The rocking axle frame of a 3 t drive module needs a bar on each side that ends its rock. The bar spans two steel cross walls whose inner faces are 176 mm apart. It sits in a blind round seat in each, 10 mm deep, which we will bore to your diameter.

At the end of the rock, two lugs, each 30 mm thick, come down on the bar together. Each lug's near face is 3 mm from its wall. Normally the bar carries nothing. When the module's whole load falls on one wheel, each lug presses with 41 kN, and the bar must not stay bent.

The walls are screwed together over the bar, so nothing else has to hold it. Order quantity: 200 a year.

Each lug's force acts 3 + 15 = 18 mm from the wall face, and the wall holds the bar about 5 mm inside its seat. The bending moment is 41.3 kN × 23 mm = 950 N·m, constant between the lugs.

At 30 mm diameter that gives 32 × 950,000 / (π × 30³) = 358 MPa. 42CrMo4, taken hardened and tempered to a yield of about 750 MPa, carries it with a factor of two. A 22 mm bar would see about 910 MPa and stay bent.

The shape is a plain turned bar, blackened. It is 29.96 mm in diameter for a 30 mm seat, so it slides in by hand. Its length of 195.5 mm leaves 0.5 mm in the 196 mm between the seats' floors, so the walls close on their own joints and not on the bar. Chamfers of 1 mm lead it in.

The model, in CadQuery:

```python
"""Stop bar. It lies between the cross walls, under a wing of each lug."""

import cadquery as cq

EDGE = 0.5
PILOT_PLAY = 0.04
CASE_TAIL = 88
STOP_BAR_D = 30
STOP_SEAT = 10
STOP_BAR_L = 2 * (CASE_TAIL + STOP_SEAT) - EDGE

d = STOP_BAR_D - PILOT_PLAY
bar = (
    cq.Workplane("XY")
    .circle(d / 2)
    .extrude(STOP_BAR_L)
    .faces("<Z or >Z")
    .edges()
    .chamfer(1)
)

result = bar
```
